The leads of a motorised stage run along the two upright sides of its base, inside a vacuum chamber at 1e-6 mbar that is baked at 80 °C, and three small holders a side stand ready for them, which makes 120 a year; some stay spare. Each holder must take a PTFE sleeve, 4 mm outside and 8 mm long, which is slid in endways and must then be tightened on the leads; the sleeve lies level, with its axis 2.5 mm off the side face and 3.5 mm above the base's lower edge. The side face is 20 mm high and the holder must stay within that height; it bears only the pull of the leads, which it must not cut.

I close the holder with pliers once the sleeve is in. It must bend easily and then stay shut, so I make it from 304 strip, 0.5 mm thick, laser-cut and rolled at one end. It needs no tool of its own, and tumbling takes off the burrs that could cut a lead.

The rolled eye has a 4 mm bore for the sleeve and wraps 290°. The open 70° lets it close when it is squeezed. The strip is 8 mm wide, so it grips the sleeve over its whole length. The bend's inner radius of 2 mm is four times the thickness, which is gentle for this steel.

One M4 screw holds the flat tab, 10 mm from the eye's axis. Its head is 7.6 mm across, so 10 - 2.5 - 3.8 = 3.7 mm stay free between head and eye for the pliers. With the screw above the eye, the clip ends 3.5 + 10 + 4 = 17.5 mm above the base's lower edge, inside the 20 mm.

The part in OpenSCAD (millimetres):

```openscad
// Cable clip. The tab lies on z = 0 round its screw hole; the loop is toward +x.

$fn = 96;

CLEAR = [[2, 2.4], [3, 3.4], [4, 4.5], [6, 6.6]];
CLIP_W = 8;
CLIP_T = 0.5;
CLIP_DROP = 10;
CLIP_R = 2;
CLIP_WRAP = 290;
LOOP_Z = CLIP_T + CLIP_R;
width = CLIP_W;
drop = CLIP_DROP;
screw = 4;
eps = 0.01;

// Point on the loop, at angle a round from the end of the tab
function loop_point(r, a) = [drop + r * sin(a), LOOP_Z - r * cos(a)];

// Side view of the strip: flat tab, then the loop
module strip_profile() {
    polygon(concat(
        [[0, 0]],
        [for (i = [0 : $fn]) loop_point(CLIP_R + CLIP_T, CLIP_WRAP * i / $fn)],
        [for (i = [$fn : -1 : 0]) loop_point(CLIP_R, CLIP_WRAP * i / $fn)],
        [[0, CLIP_T]]
    ));
}

module clip() {
    difference() {
        union() {
            cylinder(h = CLIP_T, d = width);
            rotate([90, 0, 0])
                linear_extrude(height = width, center = true)
                    strip_profile();
        }
        translate([0, 0, -eps])
            cylinder(h = CLIP_T + 2 * eps, d = lookup(screw, CLEAR));
    }
}

clip();
```
